The strength of a spring-driven walking aid is set by an M5 x 0.8 screw that pushes on the end of its main spring, and this part is the screw's nut. It sits between two 2 mm plates whose inner faces are 18 mm apart, in a 4.6 mm hole in each, and must be free to line itself up with the spring. The load along the screw is up to 467 N. The screw's 8 mm head on the spring side and the knob's shoulder on the other are 12.2 mm apart; both must stop against this part so that the screw travels 3.2 mm. The thread runs out unfinished close under the head. Yearly need is 40,000.

A nut that can rock is a trunnion: a round body with a pin at each end. That is a headed shape, so I form it from C10C wire, both pins extruded on the header, then drill, tap and zinc plate it.

The stops fix the body. 12.2 less 3.2 mm of travel leaves 9 mm, which is its diameter. Between the plates the body is 17.7 mm long, which leaves 0.15 mm at each shoulder. If it filled the 18 mm there would be no play, and a body slightly long or a gap slightly tight would pinch it and stop it rocking. Over its pins the part is 22 mm long. The 4.45 mm pins go right through the plates. Each pin carries 234 N, or 15 MPa in shear.

The M5 hole crosses the middle and is the weakest place. Taking all the load at the centre of a 20 mm span, bending there stays under 165 MPa.

On the spring side the hole opens to 5.3 mm for the first 2 mm. The screw's unfinished thread goes in there, so the head can reach its stop. That leaves 7 mm of thread, nearly nine turns.

CAD program (build123d, mm):

```python
"""End block."""

import math
from build123d import *

PLATE_T = 2
PLATE_GAP = 18
ADJUSTER_D = 5
BLOCK_D = 9
BLOCK_PLAY = 0.3  # of the body between the plates, so that it can rock
TRUNNION_D = 4.45
RELIEF_D = 5.3
RELIEF_L = 2
PLATE_FACE = PLATE_GAP / 2
PLATE_BACK = PLATE_FACE + PLATE_T
SHOULDER = PLATE_FACE - BLOCK_PLAY / 2


def upward(face):
    return face if face.normal_at().Z > 0 else -face


def rounded(points):
    """A closed outline through corners (x, y, radius)."""
    corners, edges = [Vector(*p[:2]) for p in points], []
    for k, (x, y, radius) in enumerate(points):
        here = corners[k]
        back, on = (corners[k - 1] - here).normalized(), (corners[(k + 1) % len(points)] - here).normalized()
        half = math.radians(back.get_angle(on)) / 2
        reach = radius / math.tan(half)
        edges.append((here + back * reach, here + (back + on).normalized() * (radius / math.sin(half) - radius), here + on * reach, radius))
    lines = [Edge.make_line(a[2], b[0]) for a, b in zip(edges, edges[1:] + edges[:1]) if (a[2] - b[0]).length > 1e-6]
    return upward(Face(Wire(lines + [Edge.make_three_point_arc(*e[:3]) for e in edges if e[3]])))


def turned(corners):
    """A round piece about z, from corners (radius, z) or (radius, z, edge radius)."""
    with BuildPart() as part:
        with BuildSketch(Plane.XZ):
            add(rounded([(*c, 0)[:3] for c in corners]))
        revolve(axis=Axis.Z)
    return part.part


pin = TRUNNION_D / 2
half = [(0, PLATE_BACK), (pin - 0.3, PLATE_BACK), (pin, PLATE_BACK - 0.5), (pin, SHOULDER), (BLOCK_D / 2, SHOULDER, 0.6)]
with BuildPart() as block:
    add(turned(half + [(c[0], -c[1], *c[2:]) for c in half[::-1]]))
    with Locations(Plane((-BLOCK_D / 2, 0, 0), z_dir=(-1, 0, 0))):
        CounterBoreHole(ADJUSTER_D / 2, RELIEF_D / 2, RELIEF_L)

result = block.part
```
